Loose half of the clamp that grips a robot soldering iron; I have the fixed half. Datum: the iron's axis (z), with y 0 at the split and your side toward -y.

The iron's plastic neck is 12 mm across and straight from z -6 to 7. My half has its face at y 0.3, reaches x ±12, and has M3 threads at x ±8.75, z 0, entered from your side. The tip, at up to 600 C, is 71 mm below, so expect warmth. It lands on pads with up to 3.6 N, and the cable tugs a little.

The iron must not creep, yet an operator should be able to change it with one key. Only 300 a year are needed.

To hold the iron without creep, the cap must close on the neck and never on the other half. Its inner face stops 0.3 mm short of the split, which leaves a 0.6 mm gap when both halves sit on the neck.

It is a small block, 24 x 8.7 x 10 mm, milled from 6061 bar and anodised black. Aluminium doesn't soften or creep at this warmth, as a plastic cap might. The 10 mm height stays on the straight part of the neck. Behind the neck 3 mm of metal remain.

Two 3.4 mm holes take M3 screws from the front, within reach of one key. Even 100 N in each gives 200 x 2 x 0.15 = 60 N of grip, far above the 3.6 N landing force, so the plastic needn't be squeezed hard. The two outer edges are rounded by 1 mm.

The part in CadQuery (millimetres):

```python
"""Iron clamp cap."""

import cadquery as cq

CLEAR = {2.5: 2.9, 3: 3.4, 4: 4.5, 5: 5.5, 6: 6.6}
IRON_NECK = 12
GRIP_H = 10
GRIP_HALF = 12
GRIP_SCREW = 8.75

GRIP_GAP, GRIP_FRONT = 0.3, -9

result = (
    cq.Workplane("XY", origin=(0, GRIP_FRONT, 0))
    .box(2 * GRIP_HALF, -GRIP_GAP - GRIP_FRONT, GRIP_H, centered=(True, False, True))
    .edges("|Z").edges("<Y").fillet(1)
    .faces(">Z").workplane(origin=(0, 0, 0))
    .hole(IRON_NECK)
    .faces("<Y").workplane(origin=(0, 0, 0))
    .pushPoints([(-GRIP_SCREW, 0), (GRIP_SCREW, 0)])
    .hole(CLEAR[3])
)
```
